Two angular-contact bearings locate the shaft of a 24,000 rpm spindle. This spacer stands between their outer rings, and its length sets how hard the pair is preloaded.

- Bearings: 30 x 47 x 9 mm, 15° contact angle, mounted back to back. The matched set has 80 N of preload when both spacers are equally long.
- Inner spacer: 12.000 mm long, 35 mm outside, turning with the shaft.
- Shaft fit: 0.002 mm of interference widens the inner rings, whose shoulders are 36 mm across. The preload must not rise because of this.
- Housing: 47 mm bore. The spacer has to slide in with the bearings.
- Load: freeing a stuck tool pushes the shaft forward with 3.3 kN, which passes from the rear bearing through this spacer.
- Need: 1,500 a year.

A few thousandths of a millimetre in length matter more here than any other size. The fit widens each inner raceway by about 0.001 × 30 / 36 = 0.0008 mm in radius. At a 15° contact angle that acts like 0.0008 / tan 15° = 0.003 mm of extra axial squeeze per bearing, or 0.006 mm for the two. In a back-to-back pair a shorter outer spacer relieves preload, so this one is 11.994 mm long against the inner's 12.000.

Only the difference between the spacers counts, so they are ground as a pair. Bearing steel 100Cr6, turned from tube and hardened, holds flat, parallel faces.

The outside is 46.95 mm, which slides in the 47 mm bore. The 42 mm inside clears the turning spacer by 3.5 mm all round. Its end faces, inside the 0.3 mm broken edges, have 262 mm², so 3.3 kN gives 12.6 MPa.

CAD program (CadQuery, mm):

```python
"""Front outer spacer."""

import cadquery as cq

EDGE = 0.3
SLIP = 0.05
FRONT = (30, 47, 9, 36)  # 71906, back to back: they take the cutting thrust one way and the release force the other
FRONT_GAP = 12
SHOULDER_D = 42
SPACER_OFFSET = 0.006  # the front outer spacer is this much shorter, so that the fit adds nothing to the set's 80 N preload

bore = SHOULDER_D
d = FRONT[1] - SLIP
length = FRONT_GAP - SPACER_OFFSET
edge = EDGE

result = (
    cq.Workplane("XY")
    .circle(d / 2)
    .circle(bore / 2)
    .extrude(length)
    .edges("%CIRCLE")
    .chamfer(edge)
)
```
